A fry basket hangs on two handle arms, one at each side. An outer strap on each side backs up the screw that joins arm and basket, so that the arm is held between two plates.

- Datum: the upper screw. The lower one is 32 mm nearer the handle and 83 mm down.
- Both are M5, with round heads 9.5 mm across that bear on the strap.
- At the top the strap lies on the 3 mm handle arm; at the bottom, on a 3 mm spacer, 10 mm across.
- Basket and food weigh about 20 N together, and are shaken over the fryer.
- Hot oil at 180 °C, then dishwashing.
- With 12 mm screws, at most 2.5 mm of thickness is left for the strap.
- 100 a year.

Two holes in one plane need only a flat strap, so it is laser-cut from 2 mm 304 with no bend. It can be turned over to serve either side of the basket. The 2 mm stays within what the 12 mm screws allow.

The holes are 5.5 mm, √(32² + 83²) = 89 mm apart. The ends are rounded and 14 mm wide, which leaves more than 2 mm beyond the screw heads all round.

A 4 mm slot, 66 mm long, runs down the middle. It ends more than 8 mm short of each hole, so the metal round the screws is whole. At the slot 2 × 10 = 20 mm² remain, and across each hole, where the strap is weakest, 2 × (14 − 5.5) = 17 mm². Even the whole 20 N on one strap is 1.2 MPa, so shaking is no danger.

The model, in build123d:

```python
"""Basket link. Drawn from the middle of the handle's grip, with x toward the basket and y up; the upper screw, the brief's datum, is at LINK_TOP."""

import math
from build123d import *

CLEARANCE = {2.5: 2.9, 3: 3.4, 4: 4.5, 5: 5.5, 6: 6.6, 8: 9, 10: 11}
LINK_TOP = (244, 90)
LINK_FOOT = (212, 7)
LINK_THICK = 2


def outline(circles, inset=0, z=0, least=2):
    """The wire round (x, y, r) circles, given anticlockwise."""
    circles, touches = [(Vector(x, y, z), max(r - inset, least)) for x, y, r in circles], []
    for (a, r), (b, s) in zip(circles, circles[1:] + circles[:1]):
        touches.append(math.atan2((b - a).Y, (b - a).X) - math.acos((r - s) / (b - a).length))
    edges, on = [], lambda circle, t: circle[0] + Vector(math.cos(t), math.sin(t), 0) * circle[1]
    for k, circle in enumerate(circles):
        t0, t1 = touches[k - 1], touches[k]
        edges.append(Edge.make_three_point_arc(on(circle, t0), on(circle, t0 + (t1 - t0) % math.tau / 2), on(circle, t1)))
        edges.append(Edge.make_line(on(circle, t1), on(circles[(k + 1) % len(circles)], t1)))
    return Wire(edges)


def bar(a, b, wide):
    """Adds a round-ended bar between two points to the sketch."""
    add(Face(outline([(*a, wide / 2), (*b, wide / 2)])))


with BuildPart() as link:
    with BuildSketch():
        bar(LINK_FOOT, LINK_TOP, 14)
        with Locations(LINK_FOOT, LINK_TOP):
            Circle(CLEARANCE[5] / 2, mode=Mode.SUBTRACT)
        a, b = Vector(LINK_FOOT), Vector(LINK_TOP)
        add(Face(outline([(p.X, p.Y, 2) for p in (a + (b - a) * 0.15, a + (b - a) * 0.85)])), mode=Mode.SUBTRACT)
    extrude(amount=LINK_THICK)

result = link.part
```
